- Fixed see-through side of a dish cover on a tray robot. It also carries a door. The same pane must fit left and right: 6,000 a year.
- Datum: robot's middle (y rearward) and the floor (z), mm.
- Pillar liner: the pane lies flat on its inner face. Screws at (y -141.4, z 400), (-94.1, 590), (-49.2, 770) and (-1.8, 960), 4 mm clearance or more. The tray brackets' spacers and the lamps behind them must stay free; the brackets themselves pass 5.5 mm inside the liner's face, and the sides of the upper three trays 5 mm inside it.
- Door hinges, 40 x 40, axis at y -216: M4 screws at y -203, z 454 ± 12.5 and 964 ± 12.5.
- Roof: a 4 mm sheet, underside at z 1040, with edge notches 30.4 long centred at y -175 and -65.
- Head: front at y -22; its underside comes down to z 998.
- Lowest tray rim: z 346.
- Door: about 1 kg, held shut by a 15 N magnet and pulled open by hand.
- Wiped daily; guests look through it.

The pane is flat and must be clear, so it is laser-cut from 4 mm smoked acrylic, which passes the trays with 1 mm to spare and their brackets with 1.5 mm. With every hole going straight through, turning the sheet's other face inward makes the opposite hand.

The front edge is at y -214, 2 mm behind the hinge axis. The rear edge slopes with the pillar, about 14 mm behind the liner's screws, and so leaves spacers and lamps free. The bottom is at z 364, clear of the tray's rim. A step at y -24 and z 994 passes the head.

The upper hinge is the weak place: it sits about 200 mm ahead of the nearest liner screw. Two tabs, 30 mm long and 4 mm high, therefore enter the roof's notches and are cemented there, so the roof steadies the top edge when the door is pulled.

All eight holes are 4.5 mm, which leaves play round the screws, as acrylic cracks where a screw strains a hole. Laser cutting also leaves the edges stressed, and cement or an alcohol cleaner would craze them, so the cut panes are annealed, at about 80 °C for two hours or more and with slow cooling, before they are cemented.

CAD program (CadQuery, mm):

```python
"""Side pane. Lies in its own x (the robot's y) and y (height)."""

from math import radians, tan
import cadquery as cq

SIDES = (1, -1)  # left, right
CLEAR = {3: 3.4, 3.5: 4, 4: 4.5, 5: 5.5, 6: 6.6}  # clearance holes, ISO 273
LEAN = 14
TRAY_PITCH = 170
TRAY_Z = [328 + k * TRAY_PITCH for k in range(4)]
BRACKET_DROP = 20
HEAD_Z = 1052
HEAD_FRONT = -22
ARCH_H = 54
PANE_T = 4  # smoked acrylic, annealed between laser cutting and cementing
HINGE_Y = -216
HINGE_Z = (454, 964)
HINGE_HOLES = (13, 12.5)
HINGE_GAP = 2
DOOR_Z0 = 364
DOOR_Z1 = 1044
ROOF_Z = DOOR_Z1 - PANE_T
PANEL_SCREW_Z = (400, 590, 770, 960)


def slope(angle):
    return tan(radians(angle))


def pillar_y(z):
    """The line midway between the two uprights of a pillar."""
    return (z - TRAY_Z[1] + BRACKET_DROP) * slope(LEAN)


FRONT_BOSSES = [(pillar_y(z) - 122, z) for z in PANEL_SCREW_Z]
ROOF_TABS, ROOF_TAB = (-175, -65), 30

front, top, step = HINGE_Y + HINGE_GAP, HEAD_FRONT - 2, HEAD_Z - ARCH_H - 4

pane = (
    cq.Workplane("XY")
    .polyline([(front, DOOR_Z0), (pillar_y(DOOR_Z0) - 108, DOOR_Z0), (pillar_y(step) - 108, step), (top, step), (top, ROOF_Z),
               (front, ROOF_Z)])
    .close()
    .extrude(PANE_T)
)
pane = pane.edges("|Z").edges("<Y").fillet(3)
pane = pane.edges("|Z").edges(">X").fillet(5)
pane = pane.edges(cq.selectors.NearestToPointSelector((top, step, PANE_T / 2))).fillet(4)

tabs = (
    cq.Workplane("XY")
    .pushPoints([(y, ROOF_Z) for y in ROOF_TABS])
    .rect(ROOF_TAB, 2 * PANE_T)
    .extrude(PANE_T)
)
pane = pane.union(tabs)

hinge_screws = [(HINGE_Y + HINGE_HOLES[0], z + a * HINGE_HOLES[1]) for z in HINGE_Z for a in SIDES]
screw_holes = (
    cq.Workplane("XY")
    .pushPoints(FRONT_BOSSES + hinge_screws)
    .circle(CLEAR[4] / 2)
    .extrude(PANE_T)
)
pane = pane.cut(screw_holes)

result = pane
```
